One of two rear doors that shut a wafer grinder's electrical bay, 60 a year, it must open 100 degrees and keep dust out. Taking the hinge post's middle line, the machine's top edge and the frame's face as datum, the other door begins 552 mm across, a panel begins 1492 mm down, and neighbouring covers stand 20 mm out; two hinges at 150 and 1340 mm down turn on pins 6 mm across and 25 mm out, and their fixed halves are screwed to the post 17 mm across, 31 mm above and below each hinge's middle. A push-on edge seal for 1 to 2 mm sheet needs 5 mm between door and frame; a lock on the frame takes a tongue 470 mm across and 55 mm down, with its key release at 489 and 35 mm; and the door carries a 1.1 kg filter fan (cut-out 177 mm square), low down, and a flush pull (30 × 100 mm).

A fan and a long seal need a door that stays flat, so it is a tray with walls on all four sides, from 1.5 mm DC01, laser cut and folded. Hinge leaves and lock tongue are welded on before powder coating, so the coat covers the welds.

The face is 542 × 1490 mm and 20 mm out, flush with its neighbours. It starts 6 mm from the post's middle line, at the pin, and ends 4 mm from the other door. The walls stop 5 mm off the frame, and their bare edge takes the push-on seal. The face sheet weighs 0.542 × 1.49 × 0.0015 × 7850 = 9.5 kg.

Four 10 mm holes in the face let a driver reach the hinge screws with the door shut, and an 8 mm hole admits the release key. All five lie inside the seal, and left open they would let dust into the bay through 364 mm². So each is shut by a removable snap-in plug, four for 10 mm and one for 8 mm; the last may reach only 3 mm behind the sheet, as the lock stands 3.5 mm behind it. The plugs go in once the door is hung, and the 8 mm one comes out for the key and goes back after. The fan's cut-out is centred 280 mm across and 1340 mm down, so cool air enters low in the bay. The pull sits 48 mm from the free edge, where the lever is longest.

The part in build123d (millimetres):

```python
"""Left-hung rear door."""

import math
from dataclasses import dataclass, replace
from build123d import *

X, Y, Z = Vector(1, 0, 0), Vector(0, 1, 0), Vector(0, 0, 1)
CUT = Mode.SUBTRACT


def span(size, middle=0):
    return middle - size / 2, middle + size / 2


def grid(xs, ys, zs):
    """Every combination of the coordinates; each is a number or several."""
    xs, ys, zs = (v if isinstance(v, (tuple, list)) else [v] for v in (xs, ys, zs))
    return [(x, y, z) for x in xs for y in ys for z in zs]


def facing(origin, z_way, x_way=None):
    """The place at origin whose z axis points along z_way."""
    return Location(Plane(origin, x_way or (Y if abs(z_way.X) > 0.9 else X), z_way))


@dataclass(frozen=True)
class Screws:
    """A set of like screws, which gives the holes of both pieces and the places of the screws."""
    m: float
    length: float
    grip: float  # from the head's seat to the start of the thread
    seats: list
    out: Vector = None  # the way the heads look; up if left out
    sink: float = 0  # depth of the counterbore
    head: str = "Cap"
    nut: str = ""  # "Slot", "Clinch" or "Hex" where the thread isn't in the piece
    slot: Vector = None  # the way the profile's slot runs

    def places(self, depth=0):
        return [facing(seat, self.out or Z, self.slot) * Pos(0, 0, -depth) for seat in self.seats]

    def toward(self, way):
        """Those of the set that lie on one side of the origin."""
        return replace(self, seats=[s for s in self.seats if way.dot(Vector(s)) > 1])

    def diagonal(self):
        """Two opposite corners of a set of four, where the load is light."""
        return replace(self, seats=self.seats[::3])

    def at(self, *places):
        """The same set on each of several units that are placed alike."""
        turn = lambda way: way and (Rot(*places[0].orientation) * Pos(way)).position
        return replace(self, seats=[tuple((p * Pos(s)).position) for p in places for s in self.seats], out=turn(self.out or Z), slot=turn(self.slot))


COUNTERBORE = {2: 4.4, 3: 6, 4: 8, 5: 10, 6: 11, 8: 15, 10: 18, 12: 20, 16: 26}
WIDTH = 1200
HEIGHT = 1800
SIDE = WIDTH / 2
PROFILE = 60
POST_X = 550
FRAME_X = POST_X + PROFILE / 2
FRAME_TOP = 1780
TOP_BEAM_Z = FRAME_TOP - PROFILE / 2
SLOT_OFF = 15
SKIN = 1.5  # sheet of all covers
BEND = 2 * SKIN  # outside radius of a fold
CORNER_GAP, RELIEF = 0.3, 0.5  # between the flanges of a corner; beyond the zone of a bend
COVER_DEEP = SIDE - FRAME_X
SEAM = 2
DIN_Z = (490, 785, 1120)
MAIN_AT = (-360, DIN_Z[0])
ISOLATOR_D = 64
HINGE_IN = 6
HINGE_H = 44
HINGE_FOOT = 24
HINGE_SCREWS = Screws(5, 10, 3, grid(HINGE_FOOT - 7, span(HINGE_H + 18), 3), head="Button")
DOOR_BACK = 5
HINGE_END = 150
REAR_DOOR = (POST_X, 1490)
PULL, PULL_IN, PULL_DOWN = (30, 100), 50, 890
SWITCH_IN = 80
SWITCH_DOWN = HEIGHT - TOP_BEAM_Z - SLOT_OFF
RELEASE_AT = (19, 0)
RELEASE_D = 8
FAN_CUT = (177, 177)
FAN_AT = [(280, -790), (280, -1340)]
SKETCH_PLANE = {"x": Plane.YZ, "y": Plane.XZ, "z": Plane.XY}  # sketch coordinates: (y, z), (x, z), (x, y)
ALONG = {"x": X, "y": Y, "z": Z}


def pad(face, axis, ends, mode=Mode.ADD):
    """Extrudes a sketch between two coordinates on an axis."""
    extrude(Pos(ALONG[axis] * min(ends)) * (SKETCH_PLANE[axis] * face), abs(ends[1] - ends[0]), dir=ALONG[axis], mode=mode)


def outline(points, r=0):
    with BuildSketch(mode=Mode.PRIVATE) as sketch:
        Polygon(*points, align=None)
        if r:
            fillet(sketch.vertices(), r)
    return sketch.sketch


def oblong(us, vs, r=0):
    return outline([(min(us), min(vs)), (max(us), min(vs)), (max(us), max(vs)), (min(us), max(vs))], r)


def block(xs, ys, zs, mode=Mode.ADD, r=0, axis="z"):
    """A box between coordinates; r rounds the edges that run along the axis."""
    us, vs, ends = {"x": (ys, zs, xs), "y": (xs, zs, ys), "z": (xs, ys, zs)}[axis]
    pad(oblong(us, vs, r), axis, ends, mode)


def disc(d, ends, mode=Mode.ADD, at=((0, 0),), axis="z", bore=0):
    """Round bosses, rings or holes along an axis."""
    with BuildSketch(mode=Mode.PRIVATE) as sketch:
        with Locations(*[p[:2] for p in at]):
            Circle(d / 2)
            if bore:
                Circle(bore / 2, mode=CUT)
    pad(sketch.sketch, axis, ends, mode)


def folded(corners, t, axis, ends, radii=None):
    """A bent sheet section. The corners lie on one face, the metal to their left; bends have an inside radius of t unless radii names them."""
    points = [Vector(*c) for c in corners]
    ways = [(b - a).normalized() for a, b in zip(points, points[1:])]
    edges, tips = [], []
    for offset in (0, t):
        start = last = points[0] + Z.cross(ways[0]) * offset
        for k, (a, b) in enumerate(zip(ways, ways[1:]), 1):
            turn = math.atan2(a.cross(b).Z, a.dot(b))
            hand, inside = math.copysign(1, turn), (radii or {}).get(k, t)
            radius = inside + t * (hand > 0)
            centre = points[k] - a * radius * math.tan(abs(turn) / 2) + Z.cross(a) * hand * radius
            arc = [centre - Z.cross(w) * (hand * radius - offset) for w in (a, (a + b).normalized(), b)]
            edges += [Edge.make_line(last, arc[0]), Edge.make_three_point_arc(*arc)]
            last = arc[2]
        tips.append((start, points[-1] + Z.cross(ways[-1]) * offset))
        edges.append(Edge.make_line(last, tips[-1][1]))
    pad(Face(Wire(edges + [Edge.make_line(a, b) for a, b in zip(*tips)])), axis, ends)


def tray(xs, ys, rims, lip=0):
    """A cover with closed corners and its face at z = COVER_DEEP. rims: where its sides and its ends stop; the sides may turn in to a lip."""
    (x0, x1), (y0, y1), top = xs, ys, COVER_DEEP
    sides = [(x1, rims[0]), (x1, top), (x0, top), (x0, rims[0])]
    folded([(x1 - lip, rims[0]), *sides, (x0 + lip, rims[0])] if lip else sides, SKIN, "y", (y0 + BEND, y1 - BEND))
    folded([(y1, rims[1]), (y1, top), (y0, top), (y0, rims[1])], SKIN, "x", (x0 + BEND, x1 - BEND))
    ears = [oblong(xs, wall) for wall in ((y0, y0 + SKIN), (y1 - SKIN, y1))]
    ears += [oblong(wall, (y0 + SKIN + CORNER_GAP, y1 - SKIN - CORNER_GAP)) for wall in ((x0, x0 + SKIN), (x1 - SKIN, x1))]
    pad(Sketch(ears), "z", (rims[1], top - BEND - RELIEF))


def hinge_places(size, hand):
    return [Pos(Y=y) * Rot(Z=90 - 90 * hand) for y in (-HINGE_END, HINGE_END - size[1])]


def switch_place(size, hand):
    return Pos(hand * (size[0] - SWITCH_IN), -SWITCH_DOWN)


def door_tray(size, hand):
    """x runs from the hinge post's middle line (the other way if hand is -1), y from the machine's top, z from the frame's face."""
    top = COVER_DEEP
    tray(sorted((hand * HINGE_IN, hand * (size[0] - SEAM))), (-size[1], 0), (DOOR_BACK, DOOR_BACK))
    block(span(PULL[0], hand * (size[0] - PULL_IN)), span(PULL[1], -PULL_DOWN), (0, top), CUT)
    disc(COUNTERBORE[HINGE_SCREWS.m], (top - SKIN, top), CUT, HINGE_SCREWS.at(*hinge_places(size, hand)).seats)  # to the hinges' screws; snap-in plugs shut them
    disc(RELEASE_D, (top - SKIN, top), CUT, [tuple((switch_place(size, hand) * Pos(RELEASE_AT)).position)])  # for the key; its plug reaches 3 behind the sheet at most


hand = 1

with BuildPart() as door:
    door_tray(REAR_DOOR, hand)
    x, y = FAN_AT[hand > 0]
    block(span(FAN_CUT[0], hand * x), span(FAN_CUT[1], y), (0, COVER_DEEP), CUT)
    if hand < 0:
        disc(ISOLATOR_D + 6, (0, COVER_DEEP), CUT, [(-POST_X - MAIN_AT[0], MAIN_AT[1] - HEIGHT)])

result = door.part
```
